Six hundred of these a year join the wheels of a pipe crawler to their axles, and each must come off with a single screw. Measured outward from the hull's centre, the 20 mm axle offers a circlip face at 131.2 mm, a 6 × 6 × 28 mm key from 142 to 170 mm and its end at 179.1 mm, where an M8 screw tightens a 28 mm washer; the wheel's split rim has two 5 mm webs that meet at 174 mm, with a 40 mm bore and five M6 screws on a 32 mm radius. A fixed bearing cup with a nose 50 mm across ends at 129 mm, and its seals need shelter from sand; the wheel brings up to 57 N m and bumps of 500 N, under water.

Everything here is round except the keyway, so I turn the hub from aluminium, broach it and anodise it.

A flange 80 mm across and 11 mm thick gives the M6 screws their threads. In front of it, a 39.95 mm pilot centres both rim webs. Toward the hull, the hub becomes a skirt that reaches 6 mm over the cup's nose with a gap of 0.5 mm all round. Packed with grease, that gap is a labyrinth that keeps sand from the seals.

The bore runs from the circlip to 179 mm, 0.1 mm short of the axle's end. The washer therefore tightens on the axle and does not load the circlip.

At 57 N m the key pushes with 5.7 kN. On 22 mm of straight flank, 2.5 mm high, that is 104 MPa, which 6061-T6 bears without yielding.

CAD program (build123d, mm):

```python
"""Wheel hub."""

from math import cos, radians, sin
from build123d import *

TRACK = 348
WHEEL_X = TRACK / 2
RIM_WEB = 5
HUB_D = 40
HUB_START = 131.2
HUB_SKIRT_X = 123
RIM_SCREW_R = 32
AXLE_D = 20
CUP_NOSE_D = 50
PLAY = 0.05
CUT = Mode.SUBTRACT
PLANES = {"X": Plane.YZ, "Y": Plane.XZ, "Z": Plane.XY}
WAYS = {"X": Vector(1, 0, 0), "Y": Vector(0, 1, 0), "Z": Vector(0, 0, 1)}


def polar(r, angle, centre=(0, 0)):
    return centre[0] + r * cos(radians(angle)), centre[1] + r * sin(radians(angle))


def circle_of(r, count, start=0, centre=(0, 0)):
    return [polar(r, start + 360 * k / count, centre) for k in range(count)]


def both(size):
    return -size, size


def middle(span):
    return (span[0] + span[1]) / 2


RIM_SCREWS = circle_of(RIM_SCREW_R, 5)


def rect(us, vs, r=0):
    with BuildSketch() as sketch:
        with Locations((middle(us), middle(vs))):
            Rectangle(abs(us[1] - us[0]), abs(vs[1] - vs[0]))
        if r:
            fillet(sketch.vertices(), r)
    return sketch.sketch


def discs(d, spots=((0, 0),)):
    with BuildSketch() as sketch:
        with Locations(*spots):
            Circle(d / 2)
    return sketch.sketch


def outline(corners):
    """A polygon; a corner's third number is its radius."""
    face = Face(Wire.make_polygon([corner[:2] for corner in corners]))
    for u, v, *radius in corners:
        if radius:
            face = face.fillet_2d(radius[0], [face.vertices().sort_by_distance((u, v, 0))[0]])
    return face if face.normal_at().Z > 0 else -face


def pad(axis, span, sketch, mode=Mode.ADD):
    """Extrudes a sketch over a span of the axis. The sketch lies in y, z for X; in x, z for Y; in x, y for Z."""
    place = Pos(WAYS[axis] * min(span)) * PLANES[axis].location
    extrude(sketch.moved(place), abs(span[1] - span[0]), dir=WAYS[axis], mode=mode)


def pocket(axis, span, sketch):
    pad(axis, span, sketch, CUT)


def holes(axis, span, d, spots=((0, 0),)):
    pocket(axis, span, discs(d, spots))


def spun(corners, mode=Mode.ADD):
    """Revolves an outline of (radius, z) about Z."""
    revolve(outline(corners).moved(Plane.XZ.location).faces(), Axis.Z, mode=mode)


def turned(start, steps, bore=0, edge=0.4):
    """A stepped round body along Z from start; each step is (diameter, where it ends). Its ends have lead-in chamfers."""
    corners, z = [], start
    for d, end in steps:
        corners += [(d / 2, z), (d / 2, end)]
        z = end
    inside = [(bore / 2, z), (bore / 2, start)]
    if edge:
        first, last = steps[0][0] / 2, steps[-1][0] / 2
        corners = [(first - edge, start), (first, start + edge), *corners[1:-1], (last, z - edge), (last - edge, z)]
        if bore:
            inside = [(bore / 2 + edge, z), (bore / 2, z - edge), (bore / 2, start + edge), (bore / 2 + edge, start)]
    spun(corners + inside)


def bored(d, span, edge=0.4):
    """A through bore along Z with a lead-in at each end."""
    (start, end), r = span, d / 2
    spun([(0, start), (r + edge, start), (r, start + edge), (r, end - edge), (r + edge, end), (0, end)], CUT)


KEYS = {16: (5, 3, 2.3), 20: (6, 3.5, 2.8)}  # DIN 6885, shaft: key, depth in the shaft, depth in the hub


def keyway(d, span, play=0):
    width, _, depth = KEYS[d]
    pocket("Z", span, rect((0, d / 2 + depth), both((width + play) / 2)))


seat, end = WHEEL_X - RIM_WEB, WHEEL_X + RIM_WEB
with BuildPart() as hub:
    turned(HUB_SKIRT_X, [(CUP_NOSE_D + 6, seat - 11), (80, seat), (HUB_D - PLAY, end)])
    holes("Z", (HUB_SKIRT_X, HUB_START), CUP_NOSE_D + 1)  # a grease-packed labyrinth over the cup keeps sand from the seals
    bored(AXLE_D, (HUB_START, end))
    keyway(AXLE_D, (HUB_START, end))
    holes("Z", (seat - 11, seat), 6, RIM_SCREWS)

result = hub.part
```
